The drill tower of a rover stands on four 20 x 20 mm aluminium rails, and a piece across their upper ends must keep them square and carry the motor that turns the feed screw. From the feed screw's axis, x forward and y left, the rails' M5 end threads lie at x 30 and -52, y ±60; the motor stands on top, with a 22 mm pilot and four M3 threads, 5.5 mm deep, on a 31 mm square, and turns the screw below, whose thrust is held at its foot, with up to 0.26 N m. Its cable comes down at x 25.5, y 37 through a 7 mm rubber sleeve, and a 4 mm sensor barrel at x -61, y 0 must look down at the rising drill head; two are needed a year.

The feed's thrust is taken elsewhere, so this piece sees only the motor's small torque and the racking of the rails. A flat plate of 122 x 144 mm covers all four rail ends, and four M5 screws pull it onto their sawn faces.

It is 6 mm thick, so M3 x 10 screws from below reach 4 mm into the motor's threads without touching bottom.

A 22.4 mm hole centres the motor's pilot over the feed screw. The rail holes are 6 mm for M5, which lets the rails settle square before tightening.

Laser cutting gives the outline and the larger holes in one pass. The motor's screw holes and the 4.1 mm hole, in which the sensor is glued, are drilled in a jig. Bare 5052 sheet resists weather without a coating.

The model, in build123d:

```python
"""Top plate. The feed screw's axis stands at x -312, y 0 here, and z counts up from the rails' upper ends."""

from build123d import *

X = Vector(1, 0, 0)
Z = Vector(0, 0, 1)
BOTH = (-1, 1)
HOME_SWITCH = (4, 16)
CLEAR = {2.5: 2.9, 3: 3.4, 4: 4.5, 5: 5.5, 6: 6.6}
NEMA17_HOLES = 31
NEMA17_PILOT = 22


def square_of(side, z=0):
    return [Vector(a * side / 2, b * side / 2, z) for a in BOTH for b in BOTH]


def moved(spots, by):
    return [Vector(spot) + Vector(by) for spot in spots]


LEG_PORT = 7
RAIL = 20
RAIL_X = (-282, -364)
RAIL_Y = 60
RAIL_TO = 851
RAILS = [Vector(x, b * RAIL_Y, 0) for x in RAIL_X for b in BOTH]
TOWER_FACE, TOWER_BACK, TOWER_PLATE = RAIL_X[0] + RAIL / 2, -392, 6
FEED_X = -312
SPINDLE_X = -358
FEED_HOME = Vector(SPINDLE_X - 15, 0, RAIL_TO - 3.5)
CLIP_HOLE = Vector(-4.5, 13, 0)
FEED_PORT = Vector(RAIL_X[0] + CLIP_HOLE.X, RAIL_Y - RAIL / 2 - CLIP_HOLE.Y, RAIL_TO)


def facing(at, way, along=None):
    """A place whose z points along way."""
    return Location(Plane(Vector(at), x_dir=along, z_dir=way))


def boss(d, spots, way, length, mode=Mode.ADD):
    with Locations(*[facing(spot, way) for spot in (spots if isinstance(spots, list) else [spots])]):
        Cylinder(d / 2, length, align=(Align.CENTER, Align.CENTER, Align.MIN), mode=mode)


def hole(d, spots, way, depth):
    boss(d, spots, way, depth, Mode.SUBTRACT)


def outline(plane, points, radius=0):
    with BuildSketch(plane) as sketch:
        Polygon(*points, align=None)
        if radius:
            fillet(sketch.vertices(), radius)
    return sketch.sketch


def prism(plane, points, depth, radius=0, mode=Mode.ADD):
    extrude(outline(plane, points, radius), depth, dir=plane.z_dir, mode=mode)


def tower_plate():
    prism(Plane.XY, [(x, b * (RAIL_Y + 12)) for x, b in ((TOWER_BACK, -1), (TOWER_FACE + 2, -1), (TOWER_FACE + 2, 1), (TOWER_BACK, 1))], TOWER_PLATE, 5)
    hole(6, RAILS, Z, TOWER_PLATE)


with BuildPart() as plate:
    tower_plate()
    hole(NEMA17_PILOT + 0.4, (FEED_X, 0, 0), Z, TOWER_PLATE)
    hole(LEG_PORT, FEED_PORT - Z * RAIL_TO, Z, TOWER_PLATE)
    hole(HOME_SWITCH[0] + 0.1, (FEED_HOME.X, 0, 0), Z, TOWER_PLATE)
    hole(CLEAR[3], moved(square_of(NEMA17_HOLES), X * FEED_X), Z, TOWER_PLATE)

result = plate.part
```
